Two of the motors on our robot have a terminal box with a small plate that carries the cable glands. I need the seal under that plate.

The plate is 4.76 mm aluminium, 88 × 32 mm with 5 mm corners. It covers a window of 58 × 22 mm with 5 mm corners, centred under it, through which the motor's plugs are passed during assembly. Two M4 screws hold the plate, 37 mm either side of the middle on the long centre line. Both faces are flat.

Coolant mist and oil reach the joint, at 5 to 45 °C outside and warmer at the motor. The cables tug at the plate as the robot moves, so it must not rock. Two per robot makes 3,000 a year.

With only two screws, 74 mm apart, a thick soft seal would let the plate rock when the cables pull. The faces are flat and the plate is stiff for its size, so a thin sheet is enough: 0.6 mm NBR, squeezed to 0.5 mm. NBR stands the oil and coolant.

The window stays the full 58 × 22 mm, so no rubber edge catches the plugs on their way through. That leaves 5 mm of seal along the long sides and 15 mm at the ends. The 4.5 mm screw holes sit in the wide ends, with 5.7 mm of rubber toward the window and 4.7 mm toward the outside.

It is cut from sheet on a steel-rule die, with outline, window and holes in one stroke.

CAD program (build123d, mm):

```python
"""Gland gasket."""

import math
from collections import namedtuple
from functools import cache
from build123d import *

ARM_LENGTH = 900
GASKET_SHEET = 0.6
SOFT_SHEET = 2
FOAM_SHEET = 3
FOAM = 2
PITCH = {3: 0.5, 4: 0.7, 5: 0.8, 6: 1, 8: 1.25, 10: 1.5, 12: 1.75, 16: 2, 20: 2.5}
FINE, DRILL_POINT = 1.5, 140  # pitch of glands and oil plugs; angle of the drills
CLEAR = {3: 3.4, 4: 4.5, 5: 5.5, 6: 6.6, 8: 9, 10: 11, 12: 13.5, 16: 18.5}
Ring = namedtuple("Ring", "bore outside width")
Bolts = namedtuple("Bolts", "size count circle start", defaults=(0,))
FOOT_ANGLES = (0, 120, 240)
BOX_HALF = 165
BOX_BACK = -350
BOX_FRONT_R = 233
HATCH_X, HATCH = -294, (82, 284)
PORT_Z = 94
PORT = (250, 72)
CONNECTOR_PLATE = (296, 104)
CONNECTOR_SHEET = 4.76
BASE_COVER_SHEET, BASE_COVER_FRONT, BASE_COVER_BACK = 6.35, -196, -368
BASE_COVER_SCREWS = [(x, s * y) for x, y in ((-343, 150), (-343, 50), (-212, 150), (-240, 50)) for s in (1, -1)]
CONNECTOR_SCREWS = [*((y, PORT_Z + s * 45) for y in range(-136, 137, 68) for s in (1, -1)), *((s * 136, PORT_Z) for s in (1, -1))]
BOTTOM_SHEET = 4.76
BOTTOM_SIDES = (197, 232)
BOTTOM_CORNER = 50
BOTTOM_SCREW_IN = 7
BOTTOM_SCREW_ROWS = ((-108, 0, 108), (-44, 44))
DOG_LENGTH = 78
DOG_WIDTH = 22
DOG_SHEET = 15.88
DOG_PIVOT = 10
Motor = namedtuple("Motor", "side corner bolts pilot flange length box shaft nose bore screw")
MOTOR_1 = Motor(130, 26, Bolts(8, 4, 145, 45), 110, 14, 182, 52, 32, 30, 20, 8)
LID_SHEET = 4.76
GLAND_PLATE = (88, 32)
GLAND_WINDOW = (58, 22)
GLAND_PLATE_SCREWS = [(-37, 0), (37, 0)]
LID_2_SOCKET = 166
Gear = namedtuple("Gear", "module teeth width thinning", defaults=(0.01,))  # thinning: its share of the play; a mesh that is set gets 0.02 at its tightest place
WRIST_PINION, WRIST_IDLER, WRIST_WHEEL = (Gear(1.25, teeth, width, 0.045) for teeth, width in ((40, 10), (64, 11), (72, 10)))


def centres(a, b):
    return a.module * (a.teeth + b.teeth) / 2


def polar(radius, angle, about=(0, 0)):
    return about[0] + radius * math.cos(math.radians(angle)), about[1] + radius * math.sin(math.radians(angle))


TURRET = Ring(56, 64, 88)
BRIDGE_POSTS = [(-12, -50), (12, 50)]
BRIDGE_SHEET = 4.76
Hub = namedtuple("Hub", "z face seat inside cover_y opening cover_d cover_bolts relief")
SHOULDER_HUB = Hub(0, -116, -122, -142, -208, 226, 262, Bolts(5, 6, 244), 258)
ELBOW_HUB = Hub(ARM_LENGTH, -152, -157, -177, -238, 148, 182, Bolts(5, 6, 166), 202)
HUB_COVER_SHEET = 4.76
OUTLET = (112, 44)
OUTLET_BORE = (70, 26)
OUTLET_SCREW = 46
BARREL_LEFT = -61
HOUSING_WALL = 9
SEAM = [(-58, -118, 12), (120, -104, 60), (200, -84, 24), (200, 140, 12), (171, 165, 6), (171, 290, 16), (126, 331, 20), (-65, 331, 30), (-112, 280, 30), (-112, 112, 12), (-58, 112, 6)]
COVER_EAR = 4
EAR_WAYS = {(178, 186): 180, (166, 305): 228, (-92, 313): 317, (30, 338): 270, (40, -117): 95}  # each ear's screw, and the direction from it to the wall
COVER_EARS, COVER_SUNK = list(EAR_WAYS), [(192, 98), (192, -48), (-104, 140)]
COVER_SLEEVE = Ring(CLEAR[5], 8, COVER_EAR + FOAM)
ENTRY_AT = (98, -8)
ENTRY = (150, 78)
ENTRY_WINDOW = (122, 72, 56)
ENTRY_SCREWS = [(ENTRY_AT[0] + u, ENTRY_AT[1] + s * 33) for u in (-40, 69) for s in (1, -1)]
BRACKET_SHEET = 6.35
BRACKET_SCREWS = [(-46, 66), (-6, 48)]
BRACKET = [(-114, 6, 5), (4, 30, 5), (6, 58, 5), (-104, 98, 5), (-114, 96, 5)]
BRACKET_CLAMP_AT = (-86, 50)
LAY_ANGLE = 20
MOTOR_4_ANGLE = 122
B6304 = Ring(20, 52, 15)
BUSH = Ring(46, 72, B6304.width + 2)
BUSH_SWING = 20
BUSH_BOLTS = Bolts(4, 2, 62, 90)
LEVER_SHEET = 2.66
LEVER_SLOT_R = 66
LEVER_HOLE_R = 76
LEVER_END = 82
LEVER_ANGLE = LAY_ANGLE - MOTOR_4_ANGLE
CHEEK_R = 86
CHEEK_TAIL_R = 46
IDLER_X = -centres(WRIST_IDLER, WRIST_WHEEL)
CROSS_X = IDLER_X - centres(WRIST_PINION, WRIST_IDLER)
WRIST_COVER_SCREWS = [(x, s * z) for x, z in (polar(77.5, 55), (-62, 62), (-120, 47), (-176, 27)) for s in (1, -1)]
BOARD_HOLES = [(u, v) for u in (-32, 32) for v in (-60, 60)]
BRAKE_BOARD_AT, MEASURING_BOARD_AT = (HATCH_X, 68), (HATCH_X, -68)
PAD_AT = (-286, 52)
BUTTON_HOLE = 15
BUTTONS = [(u, v) for u in (-10, 10) for v in (-20, 0, 20)]
EARTH_SCREWS = [(-34, PORT_Z + 24), (-58, PORT_Z + 24), (-46, PORT_Z - 4)]
POWER_SOCKET_Y, SIGNAL_SOCKET_Y, POWER_CUTOUT, POWER_SCREWS = 45, -80, (112, 36), [(u, v) for u in (-65, 65) for v in (-16, 16)]  # size 24B
BRANCH_PITCH = 36
WAYS = {"+X": (1, 0, 0), "-X": (-1, 0, 0), "+Y": (0, 1, 0), "-Y": (0, -1, 0), "+Z": (0, 0, 1), "-Z": (0, 0, -1)}
CUT, KEEP = Mode.SUBTRACT, Mode.INTERSECT


def facing(up, at=(0, 0, 0)):
    """The plane through a point that looks along a named axis or a vector."""
    normal = Vector(WAYS.get(up, up)).normalized()
    across = Vector(0, 1, 0) if abs(normal.X) > 0.9 else Vector(1, 0, 0)
    return Plane(at, across - normal * across.dot(normal), normal)


def circle_of(bolts):
    return [polar(bolts.circle / 2, bolts.start + 360 * k / bolts.count) for k in range(bolts.count)]


def oblong(length, width, radius=0, at=(0, 0)):
    return [(at[0] + u * length / 2, at[1] + v * width / 2, radius) for u, v in ((-1, -1), (1, -1), (1, 1), (-1, 1))]


def octagon(side, corner, radius=3):
    a, b = side / 2, side / 2 - corner
    return [(u, v, radius) for u, v in ((a, -b), (a, b), (b, a), (-b, a), (-a, b), (-a, -b), (-b, -a), (b, -a))]


def corners_of(points):
    """Each corner with its radius and the directions to its two neighbours."""
    spots = [Vector(*p[:2]) for p in points]
    for k, spot in enumerate(spots):
        yield spot, (*points[k], 0)[2], (spots[k - 1] - spot).normalized(), (spots[(k + 1) % len(spots)] - spot).normalized()


def inset(points, wall):
    """An anticlockwise outline, moved in by a wall."""
    moved = []
    for spot, radius, back, on in corners_of(points):
        a, b = Vector(back.Y, -back.X), Vector(-on.Y, on.X)
        spot += (a + b) * (wall / (1 + a.dot(b)))
        moved.append((spot.X, spot.Y, max(radius - math.copysign(1, on.cross(back).Z) * wall, 2)))
    return moved


def outline(points, plane=Plane.XY):
    """The sketch of an outline with rounded corners."""
    edges, ends = [], []
    for spot, radius, back, on in corners_of(points):
        half = math.radians(back.get_angle(on)) / 2
        reach = radius / math.tan(half)
        ends.append((spot + back * reach, spot + (back + on).normalized() * (radius / math.sin(half) - radius) if radius else None, spot + on * reach))
    for (start, crown, end), following in zip(ends, ends[1:] + ends[:1]):
        if crown is not None:
            edges.append(Edge.make_three_point_arc(start, crown, end))
        edges.append(Edge.make_line(end, following[0]))
    return plane * Face(Wire(edges))


def prism(axis, shape, start, end, mode=Mode.ADD):
    """Extrudes an outline or a sketch along X (drawn in y, z), Y (x, z) or Z (x, y)."""
    plane = {"X": Plane.YZ.offset(start), "Y": Plane.XZ.offset(-start), "Z": Plane.XY.offset(start)}[axis]
    extrude(outline(shape, plane) if isinstance(shape, list) else plane * shape, end - start, dir=WAYS["+" + axis], mode=mode)


def turned(section, plane=Plane.XY, mode=Mode.ADD):
    """Revolves a section about the normal of a plane."""
    revolve(outline(section, Plane(plane.origin, plane.x_dir, -plane.y_dir)), Axis(plane.origin, plane.z_dir), mode=mode)


def rounds(axis, points, d, start, end, mode=Mode.ADD):
    """Round bosses or plain holes along an axis."""
    with BuildSketch() as circles:
        with Locations(*points):
            Circle(d / 2)
    prism(axis, circles.sketch, start, end, mode)


Seat = namedtuple("Seat", "name up at d height cored lead island slope", defaults=(0, 0, 0, 45))
Land = namedtuple("Land", "name up at shape height pocket", defaults=(False,))
Band = namedtuple("Band", "name up at shape width height")
Drilled = namedtuple("Drilled", "name up at d depth reamed sunk", defaults=(False, 0))
Tapped = namedtuple("Tapped", "name up at d depth pitch drilled", defaults=(0, 0))


def tap_drill(hole):
    """Pitch, drill diameter and drilled depth of a tapped hole."""
    pitch = hole.pitch or PITCH[hole.d]
    return pitch, round(hole.d - pitch + 0.01, 1), hole.drilled or hole.depth + 2.5 * pitch


def point_of(d):
    return d / 2 / math.tan(math.radians(DRILL_POINT / 2))


def section_of(cut):
    r = cut.d / 2
    if isinstance(cut, Tapped):
        _, drill, deep = tap_drill(cut)
        return [(0, 1), (r, 1), (r, -cut.depth), (drill / 2, -cut.depth), (drill / 2, -deep), (0, -deep - point_of(drill))]
    if isinstance(cut, Drilled):
        mouth = [(cut.sunk / 2, 1), (cut.sunk / 2, 0), (r, r - cut.sunk / 2)] if cut.sunk else [(r, 1)]
        return [(0, 1), *mouth, (r, -cut.depth), (0, -cut.depth - point_of(cut.d))]
    lead, island = (cut.lead, cut.island / 2) if isinstance(cut, Seat) else (0, 0)
    return [(island, 0), (r, 0), *([(r, cut.height - lead / math.tan(math.radians(cut.slope)))] if lead else []), (r + lead, cut.height), (island, cut.height)]


def machine(cuts):
    """Cuts a list of machined features into the part that is being built."""
    for cut in cuts:
        with BuildPart(mode=Mode.PRIVATE) as cutter:
            if isinstance(cut, Land):
                prism("Z", cut.shape, 0, cut.height)
            elif isinstance(cut, Band):
                prism("Z", cut.shape, 0, cut.height)
                prism("Z", inset(cut.shape, cut.width), 0, cut.height, CUT)
            else:
                turned(section_of(cut))
        add([facing(cut.up, at).location * cutter.part for at in cut.at], mode=CUT)


def spun(point, angle):
    return tuple(Vector(*point).rotate(Axis.Z, angle))[:2]


BOTTOM = [(*spun((BOTTOM_SIDES[0], s * (2 * BOTTOM_SIDES[1] - BOTTOM_SIDES[0]) / math.sqrt(3)), a), BOTTOM_CORNER) for a in FOOT_ANGLES for s in (-1, 1)]
BOTTOM_SCREWS = [spun((side - BOTTOM_SCREW_IN, v), a + turn) for a in FOOT_ANGLES for side, row, turn in zip(BOTTOM_SIDES, BOTTOM_SCREW_ROWS, (0, 60)) for v in row]


def level(points, z):
    return [(x, y, z) for x, y in points]


def rear_gasket_sketch():
    """The rim of the rear cover with its ears, open where motor 3 passes."""
    with BuildSketch() as gasket:
        add(outline(SEAM))
        add(outline(inset(SEAM, HOUSING_WALL), Plane.XY), mode=CUT)
        with Locations(*COVER_EARS):
            Circle(9)
        with Locations(*((y - math.copysign(1, y), z) for y, z in COVER_SUNK)):
            Circle(8)
        with Locations((BARREL_LEFT, 0)):
            Rectangle(40, 146, mode=CUT)
    return gasket.sketch


def pear(front_r, tail_r):
    """The sketch of a cheek: a circle on axis 5 and one on the cross shaft, joined by tangents."""
    angle = math.degrees(math.acos((tail_r - front_r) / -CROSS_X))
    with BuildSketch() as cheek:
        with BuildLine():
            nose = ThreePointArc(polar(front_r, -angle), (front_r, 0), polar(front_r, angle))
            tail = ThreePointArc(polar(tail_r, angle, (CROSS_X, 0)), (CROSS_X - tail_r, 0), polar(tail_r, -angle, (CROSS_X, 0)))
            Line(nose @ 1, tail @ 0)
            Line(tail @ 1, nose @ 0)
        make_face()
    return cheek.sketch


LID_1_SCREWS = [(u, v) for u in (-38, 38) for v in (-59, 59)]


def terminal_room(motor):
    return octagon(motor.side - 2 * motor.flange + 6, 26)


def lid_socket(play):
    """The outline in which the lid of motor 2 fits over the terminal box."""
    return octagon(LID_2_SOCKET - play, 44, 10)


SIGNAL_SCREWS = [(u, v) for u in (-10, 10) for v in (-10, 10)]


def base_cover_sketch(back):
    with BuildSketch() as cover:
        add(outline([(back, -BOX_HALF, 14), (BASE_COVER_FRONT, -BOX_HALF, 6), (BASE_COVER_FRONT, BOX_HALF, 6), (back, BOX_HALF, 14)]))
        Circle(BOX_FRONT_R, mode=CUT)
    return cover.sketch


def lever_sketch():
    """A ring on the eccentric bush, and a fan that carries the slot."""
    half = BUSH_SWING + 8
    with BuildSketch() as lever:
        add(outline([(0, 0), *(polar(2 * LEVER_END, LEVER_ANGLE + a) for a in (-half, half))]))
        Circle(LEVER_END, mode=KEEP)
        Circle(BUSH.outside / 2 + 1)
        fillet(lever.vertices(), 4)
    return lever.sketch


def lever_slot():
    with BuildSketch() as slot:
        SlotArc(Edge.make_three_point_arc(*(polar(LEVER_SLOT_R, LEVER_ANGLE + a) for a in (-BUSH_SWING, 0, BUSH_SWING))), CLEAR[6])
    return slot.sketch


def shifted(points, at):
    return [(at[0] + u, at[1] + v) for u, v in points]


def twin(pitch=BRANCH_PITCH):
    return [(-pitch / 2, 0), (pitch / 2, 0)]


def gland_holes(points, size, thick):
    return [Tapped("glands", "+Z", level(points, thick), size, thick + 3, FINE)]


Flat = namedtuple("Flat", "thick shape holes windows cuts", defaults=((), ()))
STANDOFFS = shifted(BOARD_HOLES, BRAKE_BOARD_AT) + shifted(BOARD_HOLES, MEASURING_BOARD_AT)
POWER_AT, SIGNAL_AT = (POWER_SOCKET_Y, PORT_Z), (SIGNAL_SOCKET_Y, PORT_Z)
ENTRY_HOLES = shifted(ENTRY_SCREWS, (-ENTRY_AT[0], -ENTRY_AT[1]))
FLAT = {
    "Base cover": Flat(BASE_COVER_SHEET, base_cover_sketch(BASE_COVER_BACK), [(CLEAR[5], BASE_COVER_SCREWS), (BUTTON_HOLE, shifted(BUTTONS, PAD_AT))], [],
                       [Drilled("standoffs", "+Z", level(STANDOFFS, BASE_COVER_SHEET), 4.2, 8)]),
    "Base gasket": Flat(GASKET_SHEET, base_cover_sketch(BOX_BACK), [(CLEAR[5], BASE_COVER_SCREWS)], [oblong(*HATCH, 8, (HATCH_X, 0))]),
    "Connector plate": Flat(CONNECTOR_SHEET, oblong(*CONNECTOR_PLATE, 6, (0, PORT_Z)), [(CLEAR[5], CONNECTOR_SCREWS), (20, [SIGNAL_AT])], [oblong(*POWER_CUTOUT, 3, POWER_AT)],
                            [Tapped("power socket", "+Z", level(shifted(POWER_SCREWS, POWER_AT), CONNECTOR_SHEET), 4, 7), Tapped("signal socket", "+Z", level(shifted(SIGNAL_SCREWS, SIGNAL_AT), CONNECTOR_SHEET), 3, 7),
                             Tapped("earth screws", "+Z", level(EARTH_SCREWS, CONNECTOR_SHEET), 4, 7)]),
    "Connector gasket": Flat(SOFT_SHEET, oblong(*CONNECTOR_PLATE, 6, (0, PORT_Z)), [(CLEAR[5], CONNECTOR_SCREWS)], [oblong(*PORT, 10, (0, PORT_Z))]),
    "Bottom plate": Flat(BOTTOM_SHEET, BOTTOM, [(CLEAR[5], BOTTOM_SCREWS)]),
    "Stop dog": Flat(DOG_SHEET, oblong(DOG_LENGTH + DOG_WIDTH, DOG_WIDTH, 10, (DOG_LENGTH / 2, 0)), [], cuts=[Drilled("pivot", "+Z", [(0, 0, DOG_SHEET)], DOG_PIVOT + 0.1, 18, reamed=True)]),
    "Cable bridge": Flat(BRIDGE_SHEET, [(-27, -58, 8), (2, -64, 8), (39, -26, 24), (39, 20, 24), (27, 58, 8), (-2, 64, 8), (-39, 26, 24), (-39, -20, 24)],  # it holds the turret down
                         [(CLEAR[6], BRIDGE_POSTS), (TURRET.outside + 2, [(0, 0)])]),
    "Motor 1 lid": Flat(LID_SHEET, oblong(MOTOR_1.side, MOTOR_1.side, 9), [(CLEAR[4], LID_1_SCREWS)]),
    "Setting lever": Flat(LEVER_SHEET, lever_sketch(), [(BUSH.bore, [(0, 0)]), (CLEAR[BUSH_BOLTS.size], circle_of(BUSH_BOLTS)),  # a pin in one of the rim's holes swings it
                                                        (4, [polar(LEVER_HOLE_R, LEVER_ANGLE + a) for a in (-BUSH_SWING, 0, BUSH_SWING)])], [lever_slot()]),
    "Shoulder cover": Flat(HUB_COVER_SHEET, SHOULDER_HUB.cover_d, [(CLEAR[5], circle_of(SHOULDER_HUB.cover_bolts))], cuts=gland_holes(twin(), 25, HUB_COVER_SHEET)),
    "Elbow cover": Flat(HUB_COVER_SHEET, ELBOW_HUB.cover_d, [(CLEAR[5], circle_of(ELBOW_HUB.cover_bolts))]),
    "Outlet plate": Flat(HUB_COVER_SHEET, oblong(*OUTLET, 18), [(CLEAR[5], twin(2 * OUTLET_SCREW))], cuts=gland_holes(twin(), 25, HUB_COVER_SHEET)),
    "Cable bracket": Flat(BRACKET_SHEET, BRACKET, [(CLEAR[6], BRACKET_SCREWS), (CLEAR[6], [(-103, 86), (-102, 26)])], cuts=[Tapped("clamp", "+Z", [(*BRACKET_CLAMP_AT, BRACKET_SHEET)], 6, 9)]),
    **{name: Flat(GASKET_SHEET, hub.cover_d, [(CLEAR[5], circle_of(hub.cover_bolts)), (hub.opening, [(0, 0)])]) for name, hub in (("Shoulder gasket", SHOULDER_HUB), ("Elbow gasket", ELBOW_HUB))},
    "Outlet gasket": Flat(SOFT_SHEET, oblong(*OUTLET, 18), [(CLEAR[5], twin(2 * OUTLET_SCREW))], [oblong(*OUTLET_BORE, 12)]),
    "Entry gasket": Flat(SOFT_SHEET, oblong(*ENTRY, 6), [(CLEAR[5], ENTRY_HOLES)], [oblong(*ENTRY_WINDOW[1:], 12, (ENTRY_WINDOW[0] - ENTRY_AT[0], 0))]),
    "Rear gasket": Flat(FOAM_SHEET, rear_gasket_sketch(), [(COVER_SLEEVE.outside + 0.5, COVER_EARS + COVER_SUNK)]),
    "Gland plate": Flat(LID_SHEET, oblong(*GLAND_PLATE, 5), [(CLEAR[4], GLAND_PLATE_SCREWS)], cuts=gland_holes(twin()[1:], 20, LID_SHEET) + gland_holes(twin()[:1], 16, LID_SHEET)),
    "Gland gasket": Flat(GASKET_SHEET, oblong(*GLAND_PLATE, 5), [(CLEAR[4], GLAND_PLATE_SCREWS)], [oblong(*GLAND_WINDOW, 5)]),
    "Lid 1 gasket": Flat(GASKET_SHEET, oblong(MOTOR_1.side, MOTOR_1.side, 9), [(CLEAR[4], LID_1_SCREWS)], [terminal_room(MOTOR_1)]),
    "Lid 2 gasket": Flat(FOAM_SHEET, lid_socket(1), [], [inset(lid_socket(0), 10)]),
    "Wrist gasket": Flat(GASKET_SHEET, pear(CHEEK_R - 0.5, CHEEK_TAIL_R - 0.5), [(CLEAR[5], WRIST_COVER_SCREWS)], [pear(68.5, 31)]),
}


@cache
def flat_blank(name):
    piece = FLAT[name]
    with BuildPart() as blank:
        if isinstance(piece.shape, int):
            rounds("Z", [(0, 0)], piece.shape, 0, piece.thick)
        else:
            prism("Z", piece.shape, 0, piece.thick)
        for d, points in piece.holes:
            rounds("Z", points, d, 0, piece.thick, CUT)
        for window in piece.windows:
            prism("Z", window, 0, piece.thick, CUT)
    return blank.part


def make_flat(name):
    with BuildPart() as part:
        add(flat_blank(name))
        machine(FLAT[name].cuts)
    return part.part


@cache
def make_gland_gasket():
    return make_flat("Gland gasket")


result = make_gland_gasket()
```
